The upper fixed rail of a gripper's roller guide. A jaw slide runs beneath it on crossed rollers.

- Datum: housing's front face y = 0 (forward is negative), centre line x = 0, mid-height z = 0.
- Rollers: 2 mm diameter, alternately leaning 45°, in a row along x at y -7, z 5.3. Their centres reach x ±13.2 in use. The slide's top face is at z 5.1.
- Housing: M3 cap screws from the front at x ±12.75, z 8.75.
- Spacer: upright steel tube, 4.9 mm outside, at x 0, y -7, its top at z 7. An M3 pan-head screw (head 5.5 x 2) passes down through it with about 1,000 N.
- Housing screws: two 9.4 mm heads at x ±6, y 2.5, between z 9.5 and 12, must not be touched.
- Load: about 250 N of roller preload, plus 1.6 N m from the jaw.
- Room: x ±18, top at z 13.5.
- 1,200 a year; clean, dry air.

Rollers under constant preload need a hard, accurate track, while the rest should stay tough. So the rail is milled from 16MnCr5 flat bar, cased on the track face, ground on seat and track, and blackened. It measures 32 x 13.5 x 6.5 mm.

The 90° groove runs the full width, so the wheel can pass straight through. A 0.5 mm relief at its root keeps the wheel off the bottom. The rail's face stands 0.4 mm above the slide.

The spacer's seat is 1.5 mm deep and the groove 1.2 mm, so the tube bears on a whole floor below the groove. The tie screw's head sits 2.5 mm down, directly over the seat, and leaves 2.5 mm of steel clamped between them.

Two scallops, 10 mm across and 2.8 mm deep, clear the housing's screw heads by 0.3 mm. The floors of the scallops and the head recess have 0.5 mm radii, to avoid sharp corners in a hardened piece.

The part in FreeCAD (millimetres):

```python
"""Upper rail."""

import math
import FreeCAD as App
import Part
from FreeCAD import Vector

MOUTH = 0.15  # chamfer on the mouths of holes
LEAD_IN = 0.3
WIDTH = 32
THICKNESS = 24
KEEPER_X, KEEPER_Y = 6, 2.5  # the housing's two screw heads
KEEPER_RECESS_D = 10
RECESS_DEPTH = 2.5
RAIL_LENGTH, RAIL_T, RAIL_EDGE, FRONT_EDGE = 13.5, 6.5, 0.5, 0.2
RAIL_SCREW_X, RAIL_BORE_D = 12.75, 5.7
RAIL_BORE_DEPTH = 4.5
RAIL_HOLE_D = 3.3
TIE_RECESS_D = 7.5
SCALLOP_DEPTH = 2.8  # clear of the housing's screw heads
ROOT_R = 0.5  # at the floors of the scallops and the head recess
RAIL_Z = (THICKNESS - RAIL_T) / 2
SPACER_SEAT_D = 5
SPACER_SEAT = 1.5
TRACK_Y = -7
TRACK_GAP = 0.4
ROLLER_D = 2
RELIEF_WIDTH, RELIEF_DEPTH = 0.5, 1.2  # run-out for the grinding wheel
PRELOAD = 0.002  # by which a track is narrower than its rollers: about 250 N across the guide
TRACK_SIDE = ROLLER_D - PRELOAD
VEE_DEPTH = TRACK_SIDE / math.sqrt(2) - TRACK_GAP / 2


def pair(x, y):
    return [(-x, y), (x, y)]


def prism(points, along):
    """A solid from the corners of a flat profile, extruded along a vector."""
    return Part.Face(Part.makePolygon(points + points[:1])).extrude(along)


def rounded_recess(d, depth):
    """The room for a screw head in a rail."""
    recess = Part.makeCylinder(d / 2, depth, Vector(0, 0, -depth))
    floor = [e for e in recess.Edges if e.BoundBox.ZMax < -depth / 2]
    return recess.makeFillet(ROOT_R, floor)


def vee_groove(y, face_z, way):
    """The room of a 90 degree roller track in a face at face_z, sunk along way (1 up, -1 down)."""
    r = RELIEF_WIDTH / 2
    profile = [
        (-VEE_DEPTH, 0),
        (VEE_DEPTH, 0),
        (r, VEE_DEPTH - r),
        (r, RELIEF_DEPTH),
        (-r, RELIEF_DEPTH),
        (-r, VEE_DEPTH - r),
    ]
    points = [Vector(-WIDTH / 2, y + way * u, face_z + way * v) for u, v in profile]
    return prism(points, Vector(WIDTH, 0, 0))


def rail_blank():
    """The rail before the tie screw's recess and hole and the scallops are cut."""
    x, top, bottom = WIDTH / 2, THICKNESS / 2, THICKNESS / 2 - RAIL_T
    c = RAIL_EDGE
    plan = [(-x, -RAIL_LENGTH), (x, -RAIL_LENGTH), (x, -c), (x - c, 0), (-x + c, 0), (-x, -c)]
    rail = prism([Vector(px, py, bottom) for px, py in plan], Vector(0, 0, RAIL_T))
    front_top = Vector(0, -RAIL_LENGTH, top)
    rail = rail.makeChamfer(
        FRONT_EDGE, [e for e in rail.Edges if e.CenterOfMass.distanceToPoint(front_top) < 0.01]
    )
    front = [
        (-x + c, bottom),
        (x - c, bottom),
        (x, bottom + c),
        (x, top - c),
        (x - c, top),
        (-x + c, top),
        (-x, top - c),
        (-x, bottom + c),
    ]
    rail = rail.common(
        prism([Vector(px, -RAIL_LENGTH, pz) for px, pz in front], Vector(0, RAIL_LENGTH, 0))
    )
    rail = rail.cut(vee_groove(TRACK_Y, bottom, 1))
    for px, pz in pair(RAIL_SCREW_X, RAIL_Z):
        start = Vector(px, -RAIL_LENGTH, pz)
        rail = rail.cut(Part.makeCylinder(RAIL_BORE_D / 2, RAIL_BORE_DEPTH, start, Vector(0, 1, 0)))
        rail = rail.cut(Part.makeCylinder(RAIL_HOLE_D / 2, RAIL_LENGTH, start, Vector(0, 1, 0)))
    seat = Vector(0, TRACK_Y, bottom)
    rail = rail.cut(Part.makeCylinder(SPACER_SEAT_D / 2, SPACER_SEAT, seat))
    return rail.cut(Part.makeCone(SPACER_SEAT_D / 2 + LEAD_IN, SPACER_SEAT_D / 2, LEAD_IN, seat))


rail = rail_blank()
rail = rail.cut(rounded_recess(TIE_RECESS_D, RECESS_DEPTH).translated(Vector(0, TRACK_Y, THICKNESS / 2)))
rail = rail.cut(
    Part.makeCone(
        TIE_RECESS_D / 2, TIE_RECESS_D / 2 + MOUTH, MOUTH, Vector(0, TRACK_Y, THICKNESS / 2 - MOUTH)
    )
)
rail = rail.cut(
    Part.makeCylinder(RAIL_HOLE_D / 2, RAIL_T, Vector(0, TRACK_Y, THICKNESS / 2 - RAIL_T))
)
for x, y in pair(KEEPER_X, KEEPER_Y):
    rail = rail.cut(rounded_recess(KEEPER_RECESS_D, SCALLOP_DEPTH).translated(Vector(x, y, THICKNESS / 2)))

result = rail.removeSplitter()
Part.show(result)
```
